- Needed: the palm-side cover of a prosthetic left hand, 40 a year. It should look technical and let light glow through.
- Datum: centre of the wrist flange's face. x runs to the fingertips, y out of the back of the hand, z to the thumb.
- Wrist flange: 49 mm across.
- Frame: flat at y = -11 round its screws. A rib at z = -13.5 to -8.5, as far as x = 51, and a lug at x = 44 to 51, z = 5.5 to 14.5, stand out to y = -15. M2 screws come through it from behind at (x, z) = (37, -18), (51.6, -2.3) and (66.5, 20).
- Back cover: meets this one at y = -9.
- Touch button: M12 neck and a 14 mm hexagon nut, at (66.5, 7).
- Knuckle cover: four M2 screws 13 mm from the button's centre, at ±22 and ±57° from x. It lies at y = -20.
- Thumb: its rounded root, 26 mm wide, turns about the line y = -10.5, z = 10, between x = 9 and 60. It swings from 22 to 90° off z, toward the palm.
- Fingers: hinge at x = 73.5 to 92.5 and bend 90° over the front edge.
- Palm width: 90 mm at most.
- Load: 200 N on the palm.

A translucent, freely curved skin at 40 a year suits resin printing; no mould would pay. I leave the surface matt.

The wall is 1.5 mm, lofted from 47 mm wide at the wrist to 77 mm at the knuckles. It should not carry the load in bending alone, so three 5.2 mm posts run to the frame. Under 200 N, shared evenly, their ends bear 200 / (3 × 13.9 mm²) = 4.8 MPa.

Resin threads wear, so all seven M2 screws go into glued brass inserts. Round the button and under the knuckle cover the wall becomes a flat pad, 2.4 mm thick, with a 12.3 mm hole for the neck.

A large opening on the thumb side gives the thumb's root its swing. The front edge steps back at the index and little fingers, whose hinges lie further back. A soft ridge runs along the heel of the palm.

CAD program (FreeCAD, mm):

```python
"""Palm shell."""

import math

import FreeCAD as App
import Part
from FreeCAD import Vector


def insert_hole(at, along, size, depth):
    # For a glued brass insert, which is 1 larger than its thread
    d = size + 1.05
    hole = Part.makeCylinder(d / 2, depth + 0.5, at - along * 0.5, along)
    tip = Part.makeCone(d / 2, 0, d / 2 / math.tan(math.radians(59)), at + along * depth, along)
    return hole.fuse(tip)


KNUCKLE_Y = -2.2
TAIL_TOP = -8.8
PLATE_FACE = KNUCKLE_Y + TAIL_TOP
SHELL_SCREWS = [(37, -18), (51.6, -2.3), (66.5, 20)]
WALL, PARTING_Y = 1.5, -9
PALM_ROWS = [
    (0.3, -23.5, 23.5, -23.5, 23.5, 2),
    (8, -24, 24, -23, 22.5, 2.1),
    (18, -25.5, 27, -22.5, 21, 2.4),
    (30, -27.5, 33, -22, 20, 3),
    (43, -30, 40, -22, 19.5, 4.5),
    (54, -31, 44, -22, 19.5, 6.5),
    (68, -32, 45, -22, 19.5, 7),
    (84, -32, 45, -21.5, 19, 7),
    (98, -32, 45, -21, 18, 7),
]
PALM_EDGE = [(72, -40), (72, -12), (81.5, -12), (81.5, 24.5), (77.3, 24.5), (76, 50)]  # this shell's edge at the knuckles
THUMB_OPENING = [(8.3, 60), (8.3, 4), (14, -1.4), (24, -3.7), (48.8, -3.7), (48.8, 12), (55.5, 19), (61, 28), (61, 33), (67, 37), (67, 60)]  # the room in which the thumb's root turns and the thumb closes
CUFF_SEAM, PORT_BAR = (6.6, 7.6, 0.5), ((60.5, -20, 19), 2.2, 9.5)  # the line round the shells' cuff: from, to, deep; the bar beside the touch button: start, thick, long
PALM_RIDGE = ((42, -16.3, -13), (71, -16.5, -20), 3.4)  # the soft ridge along the heel of the palm: from, to, radius in the middle
PORT_AT, PORT_PAD_Y, PORT_SEAT_Y, PORT_PAD_D = (66.5, 7), -20, -17.6, 22
PORT_THREAD = 12
PORT_SCREWS = [(PORT_AT[0] + 13 * math.cos(math.radians(a)), PORT_AT[1] + 13 * math.sin(math.radians(a))) for a in (-57, -22, 22, 57)]
DOME_Y = -14.8


def prism(points, y, length):
    """The outline through points (x, z), from y towards the outside of the palm."""
    corners = [Vector(x, y, z) for x, z in points]
    return Part.Face(Part.makePolygon([*corners, corners[0]])).extrude(Vector(0, -length, 0))


def block(x, y, z):
    """A box from and to along each axis."""
    return Part.makeBox(x[1] - x[0], y[1] - y[0], z[1] - z[0], Vector(x[0], y[0], z[0]))


def rod(at, along, d, length):
    return Part.makeCylinder(d / 2, length, Vector(*at), Vector(*along))


def spline(points, start, end):
    """The smooth cubic through points at parameters 0, 1, 2..., with these derivatives at its ends."""
    last = len(points) - 1
    slopes = [start, *(Vector() for _ in points[1:-1]), end]
    for _ in range(60):
        for i in range(1, last):
            slopes[i] = ((points[i + 1] - points[i - 1]) * 3 - slopes[i - 1] - slopes[i + 1]) * 0.25
    poles = [points[0], points[0] + start * (1 / 3)]
    for i in range(1, last):
        poles.append(points[i] * 2 - points[i + 1] + (slopes[i] * 2 + slopes[i + 1]) * (1 / 3))
    poles += [points[-1] - end * (1 / 3), points[-1]]
    curve = Part.BSplineCurve()
    curve.buildFromPolesMultsKnots(poles, [4, *[1] * (last - 1), 4], [float(k) for k in range(last + 1)], False, 3)
    return curve.toShape()


def section(x, y0, y1, z0, z1, n, mid, spans=18):
    """The outline across X at x: y0 to y1 wide at height mid, z0 to z1 high. n: 2 an ellipse, 3 full, 6 nearly square."""
    y, half, edges = (y0 + y1) / 2, (y1 - y0) / 2, []
    for high in (z1 - mid, z0 - mid):
        fine = []
        for k in range(401):
            t = k * math.pi / 400
            rise = abs(math.sin(t)) ** (2 / n) if 0 < k < 400 else 0
            fine.append(Vector(x, y + half * math.copysign(abs(math.cos(t)) ** (2 / n), math.cos(t)), mid + high * rise))
        run = [0]
        for a, b in zip(fine, fine[1:]):
            run.append(run[-1] + (b - a).Length)
        points, i = [fine[0]], 0
        for k in range(1, spans):
            s = run[-1] * k / spans
            while run[i + 1] <= s:
                i += 1
            points.append(fine[i] + (fine[i + 1] - fine[i]) * ((s - run[i]) / (run[i + 1] - run[i])))
        points.append(fine[-1])
        way = Vector(0, 0, math.copysign(run[-1] / spans, high))
        edges.append(spline(points, way, way * -1))
    return Part.Wire(edges)


def even(rows, count):
    """Rows at even steps, on curves that pass through the given ones and never overshoot them."""
    steps = [math.hypot(b[0] - a[0], max(abs(v - u) for u, v in zip(a[1:5], b[1:5]))) for a, b in zip(rows, rows[1:])]
    rates = [[(v - u) / h for u, v in zip(a, b)] for a, b, h in zip(rows, rows[1:], steps)]
    slopes = [rates[0], *([2 * p * q / (p + q) if p * q > 0 else 0 for p, q in zip(a, b)] for a, b in zip(rates, rates[1:])), rates[-1]]
    out = []
    for i in range(count):
        s, k = i * sum(steps) / (count - 1), 0
        while k < len(steps) - 1 and s > steps[k]:
            s, k = s - steps[k], k + 1
        t, h = s / steps[k], steps[k]
        out.append([
            (1 + 2 * t) * (1 - t) ** 2 * a + t * (1 - t) ** 2 * h * p + t * t * (3 - 2 * t) * b + t * t * (t - 1) * h * q
            for a, b, p, q in zip(rows[k], rows[k + 1], slopes[k], slopes[k + 1])
        ])
    return out


def palm_body(wall=0.0, sections=20):
    """A smooth solid along X through the palm's rows. With wall it is the room inside, which runs past the open ends."""
    rows = [(*r, (r[3] + r[4]) / 2) for r in PALM_ROWS]
    if wall:
        near = [(rows[max(k - 1, 0)], rows[min(k + 1, len(rows) - 1)]) for k in range(len(rows))]
        rows = [
            (r[0], *(r[i] + wall * math.hypot(1, (b[i] - a[i]) / (b[0] - a[0])) * (1 if i % 2 else -1) for i in range(1, 5)), *r[5:])
            for r, (a, b) in zip(rows, near)
        ]
        rows = [(rows[0][0] - 1, *rows[0][1:]), *rows[1:-1], (rows[-1][0] + 1, *rows[-1][1:])]
    loft = Part.makeLoft([section(*r) for r in even(rows, sections)], True, False, False, 8)
    # The rows' height points out of the palm, along -Y
    return loft.rotated(Vector(0, 0, 0), Vector(1, 0, 0), 90)


PALM_INSERTS = [
    *(insert_hole(Vector(x, PLATE_FACE, z), Vector(0, -1, 0), 2, 4.7) for x, z in SHELL_SCREWS),
    *(insert_hole(Vector(x, PORT_PAD_Y, z), Vector(0, 1, 0), 2, 6) for x, z in PORT_SCREWS),
]


def palm_skin():
    """Both shells as one, with the seam round their cuff."""
    seam = block(CUFF_SEAM[:2], (-40, 40), (-40, 40)).cut(palm_body(CUFF_SEAM[2]))
    return palm_body().cut(palm_body(WALL)).cut(seam)


def spindle(start, end, radius):
    """A swelling that tapers to both ends."""
    way = Vector(*end) - Vector(*start)
    length = way.Length
    low, high = Vector(0, radius - 1, 0), Vector(0, radius - 1, length)
    arc = Part.Arc(low, Vector(0, radius, length / 2), high).toShape()
    rest = Part.makePolygon([high, Vector(0, 0, length), Vector(0, 0, 0), low])
    swelling = Part.Face(Part.Wire([arc, *rest.Edges])).revolve(Vector(0, 0, 0), Vector(0, 0, 1), 360)
    swelling.Placement = App.Placement(Vector(*start), App.Rotation(Vector(0, 0, 1), way))
    return swelling


shell = palm_skin().cut(block((-9, 120), (PARTING_Y - 0.05, 40), (-60, 60)))
mid_wall = palm_body(WALL / 2)

# the pad under touch button and knuckle cover
pad = rod((PORT_AT[0], PORT_SEAT_Y, PORT_AT[1]), (0, -1, 0), PORT_PAD_D, PORT_SEAT_Y - PORT_PAD_Y)
pad = pad.fuse(block((71, 90), (PORT_PAD_Y, PORT_SEAT_Y), (-9, 23))).removeSplitter()
shell = shell.fuse(pad)

shell = shell.fuse([rod((x, PORT_SEAT_Y - 1, z), (0, 1, 0), 5.4, DOME_Y - PORT_SEAT_Y + 1) for x, z in PORT_SCREWS])
shell = shell.fuse([rod((x, PLATE_FACE, z), (0, -1, 0), 5.2, 20).common(mid_wall) for x, z in SHELL_SCREWS])
shell = shell.fuse([rod(PORT_BAR[0], (1, 0, 0), *PORT_BAR[1:]), spindle(*PALM_RIDGE).cut(mid_wall)])
shell = shell.removeSplitter()

beyond_edge = prism([*PALM_EDGE, (120, PALM_EDGE[-1][1]), (120, PALM_EDGE[0][1])], 40, 80)
shell = shell.cut(beyond_edge)

thumb_room = prism(THUMB_OPENING, 0, 40)
thumb_room = thumb_room.makeFillet(2.5, [e for e in thumb_room.Edges if e.BoundBox.YLength > 39])
shell = shell.cut(thumb_room)

shell = shell.cut([rod((PORT_AT[0], -30, PORT_AT[1]), (0, 1, 0), PORT_THREAD + 0.3, 20), *PALM_INSERTS])

result = shell.removeSplitter()
Part.show(result)
```
